- Job: carry the ends of three rollers that grip a game cone at the end of a robot's arm. Two plates work on each arm tube, one on each face.
- The drivers must see the cone through it from across a field.
- Datum: the rear roller's axis; x forward along the tube, y up.
- Roller axes: (0, 0), (192, 0) and (105, 227) mm. Each turns in a flanged bearing, 28.575 mm outside with a 31.1 mm flange.
- Tube: 60 mm high, centred on y = 0, ending at x = 137.
- Wheels at the ends of the front roller are 76.2 mm in diameter, those of the upper one 50.8 mm. They must touch things before the plate does.
- Another plate ends at x = -70.
- Loads: 126 N of belt pull at a lower roller, and knocks against the rack.
- Make four a year.

The plate has to be clear and take knocks, so it is polycarbonate, which bends where acrylic would crack. Three millimetres is enough at the bearings: even if one plate takes all the belt pull, 126 / (28.5 x 3) = 1.5 MPa.

It is milled from sheet, which gives the bearing seats their size. They are 28.515 mm, 0.06 mm under the bearing, because plastic needs more interference than metal to hold a ring.

The outline is stretched round the two outer rollers and back along the tube to x = -68. Its nose has a 34 mm radius and its top 21 mm, inside the wheels' 38.1 and 25.4 mm.

Four 9.1 mm holes at x = 32 and 122, 14 mm above and below the axis, take sleeved bolts, so clamping doesn't crush the plastic. There are six more 5.5 mm holes.

The part in CadQuery (millimetres):

```python
"""Clear plate. The program's x starts 478 mm behind the rear roller's axis."""

import math
import cadquery as cq

SHEET = 3  # the plate's thickness
CLEAR_FIT = 0.06
M5_CLEAR = 5.5
BEARING_D = 28.575
CLEAR_SEAT = BEARING_D - CLEAR_FIT
CRUSH_HOLE = 9.1


def polar(r, degrees):
    return cq.Vector(r * math.cos(math.radians(degrees)), r * math.sin(math.radians(degrees)))


FORE_H = 60
REAR, FRONT, FINGER = (478, 0), (670, 0), (583, 227)
CLEAR_START, CLEAR_NOSE, CLEAR_APEX = 410, 34, 21
CLEAR_BOLTS = [(u, v) for u in (510, 600) for v in (-14, 14)]
SPARE_HOLES = [(u, v) for u in (535, 560) for v in (-14, 14)]
CLEAR_HOLES = [(535, 102), (545, 76)]


def hull(*circles):
    """The outline stretched round circles (x, y, r), given anticlockwise."""
    normals = []
    for (x0, y0, r0), (x1, y1, r1) in zip(circles, circles[1:] + circles[:1]):
        normals.append(math.degrees(math.atan2(y1 - y0, x1 - x0) - math.acos((r0 - r1) / math.hypot(x1 - x0, y1 - y0))))
    outline = cq.Workplane("XY")
    for k, (x, y, r) in enumerate(circles):
        before, after = normals[k - 1], normals[k]
        middle = before + (after - before) % 360 / 2
        centre = cq.Vector(x, y, 0)
        start = centre + polar(r, before)
        outline = outline.lineTo(start.x, start.y) if k else outline.moveTo(start.x, start.y)
        outline = outline.threePointArc(centre + polar(r, middle), centre + polar(r, after))
    return outline.close()


r, half = 6, FORE_H / 2
plate = (
    hull((CLEAR_START + r, r - half, r), (*FRONT, CLEAR_NOSE), (*FINGER, CLEAR_APEX), (CLEAR_START + r, 55, r))
    .extrude(SHEET)
    .faces(">Z")
    .workplane(origin=(0, 0, SHEET))
    .pushPoints([REAR, FRONT, FINGER])
    .hole(CLEAR_SEAT)
    .pushPoints(CLEAR_BOLTS)
    .hole(CRUSH_HOLE)
    .pushPoints(SPARE_HOLES + CLEAR_HOLES)
    .hole(M5_CLEAR)
)

result = plate
```
